The flaperon of a small drone is one thin plywood sheet rolled round its nose. Its two edges come together at the back, and something must join them there so that the hollow section resists twist.

Measured aft (x) and up (z) from the hinge line:
- the lower sheet's inner face is flat at z = -11.5;
- the upper sheet slopes down toward it at 21 degrees, and its inner face is at z = -8.4 where x = 54;
- both sheets end near x = 60;
- the flaperon's ribs reach back to x = 52.6;
- the flaperon is 423 mm long.

The servo drives it at mid-span, with an air load of about 0.23 N m about the hinge. Weight behind the hinge should stay low. 40 a year.

Twist is resisted only if both sheet edges are tied along their whole length, so this is one continuous strip, 423 mm long, glued to both.

Spruce is light, which matters this far behind the hinge, and takes the same glue and paint as the plywood. The strip is sawn to a constant bevelled section, so no shaping along the length is needed.

The section fills the wedge, with 0.05 mm for glue on each face. It is 3.0 mm high in front and 0.8 mm at the back, which leaves a blunt edge that can be sawn and handled; a true feather edge would split.

It starts at x = 54, 1.4 mm behind the ribs' tails, so a rib set slightly aft doesn't hold it off its seat. From there to the edge, each sheet has about 5.5 mm of glue width.

CAD program (CadQuery, mm):

```python
"""Flaperon edge. A bevelled strip that closes the trailing edge, and with it the flaperon's torsion box."""

import math
import cadquery as cq

GLUE = 0.05
HALF_SPAN = 500
SKIN = 0.5
PLY = 3
ROOT_RIB_Y = 71.6
FLAP_R = 12
FLAP_CHORD = 60
FLAP_WEDGE = 21
FLAP_GAP = 0.5
FLAP_Y0, FLAP_Y1 = ROOT_RIB_Y + PLY / 2 + FLAP_GAP, HALF_SPAN - PLY - FLAP_GAP
FLAP_SPAN = FLAP_Y1 - FLAP_Y0
FLAP_EDGE_U = 54


def sin(degrees):
    return math.sin(math.radians(degrees))


def cos(degrees):
    return math.cos(math.radians(degrees))


def polar(radius, degrees, centre=(0, 0)):
    return (centre[0] + radius * cos(degrees), centre[1] + radius * sin(degrees))


def flaperon_edge_section():
    """The corners of the wedge between the skins, aft of FLAP_EDGE_U."""
    inner_r = FLAP_R - SKIN - GLUE
    tip = polar(FLAP_CHORD - 0.5, -FLAP_WEDGE, polar(inner_r, 90 - FLAP_WEDGE))
    slope = sin(FLAP_WEDGE) / cos(FLAP_WEDGE)
    return [
        (FLAP_EDGE_U, -inner_r),
        (FLAP_CHORD - SKIN, -inner_r),
        tip,
        (FLAP_EDGE_U, tip[1] + (tip[0] - FLAP_EDGE_U) * slope),
    ]


result = cq.Workplane("XZ").polyline(flaperon_edge_section()).close().extrude(FLAP_SPAN / 2, both=True)
```
